This cross-wall separates the battery bay of a driverless pallet stacker from its mast and joins the side walls, whose inner faces stand 395 mm either side of the centreline and whose top lips lean inward from 841 mm above the floor to 859 mm, ending 14 mm further in. Measured from centreline and floor, it lets through two support bars (130 mm wide, tops at 80, centred at 192.5 each side), a 16 mm hose (70 left, 55 up) and two cable bundles that need 40 mm clear (345 each side, 810 up), and it holds a 212 kg battery by two M10 screws (225 each side, 530 up). A 574 mm wide chain shelf, 760 mm up, pulls upward on it with 14 kN, 53 mm in front of its face; the wall stays 30 mm off the floor and below a cover at 865 mm, and 400 are needed a year.

The chain shelf sets the thickness. Its 14 kN at 53 mm make 742 N m. If the plate took all of that on one side of the shelf, 574 mm of 10 mm plate (9,567 mm³) would see 78 MPa. S355 carries that easily and welds well to side walls, bars and shelf.

The wall is one flat laser-cut plate, 790 mm wide, from 32 to 864 mm above the floor. Two slots, 131 mm wide and open at the bottom, drop over the support bars with 0.5 mm a side, close enough for a fillet weld. The upper corners are cut back by 20 mm, so that they pass inside the side walls' leaning lips.

The cable holes are 44 mm and the hose hole 30 mm, which leaves room for rubber grommets against the cut edge. The battery's screws pass through 11 mm holes. The plate is powder-coated after welding.

CAD program (CadQuery, mm):

```python
"""Rear wall."""

import cadquery as cq

SIDES = (-1, 1)  # right, left
CLEAR = {3: 3.4, 4: 4.5, 5: 5.5, 6: 6.6, 8: 9, 10: 11, 12: 13.5, 16: 17.5}
HALF, BELLY = 400, 32  # half the body's width; ground clearance
PANEL_T = 5
PANEL_TOP = 841
PANEL_IN = HALF - PANEL_T
WALL_T = 10
WALL_TOP = 864
FORK_Y = 192.5
ARM_W = 130
ARM_TOP = 80
HOSE_WAY = (70, 55)
HARNESS_HOLE = (345, 810)
BATTERY_HOLES = [(-225, 530), (225, 530)]
HARNESS_D = 36


def across(half):
    """An outline that is symmetric about u = 0, from its one half."""
    return [*half, *((-u, v) for u, v in reversed(half))]


notches = [(FORK_Y + side * (ARM_W + 1) / 2, z) for side, z in ((-1, BELLY), (-1, ARM_TOP), (1, ARM_TOP), (1, BELLY))]

result = (
    cq.Workplane("YZ")
    .polyline(across([
        *notches,
        (PANEL_IN, BELLY),
        (PANEL_IN, PANEL_TOP),
        (PANEL_IN - 20, WALL_TOP - 4),
        (PANEL_IN - 20, WALL_TOP),
    ]))
    .close()
    .pushPoints([HOSE_WAY])
    .circle(30 / 2)
    .pushPoints([(side * HARNESS_HOLE[0], HARNESS_HOLE[1]) for side in SIDES])
    .circle((HARNESS_D + 8) / 2)
    .pushPoints(BATTERY_HOLES)
    .circle(CLEAR[10] / 2)
    .extrude(WALL_T)
)
```
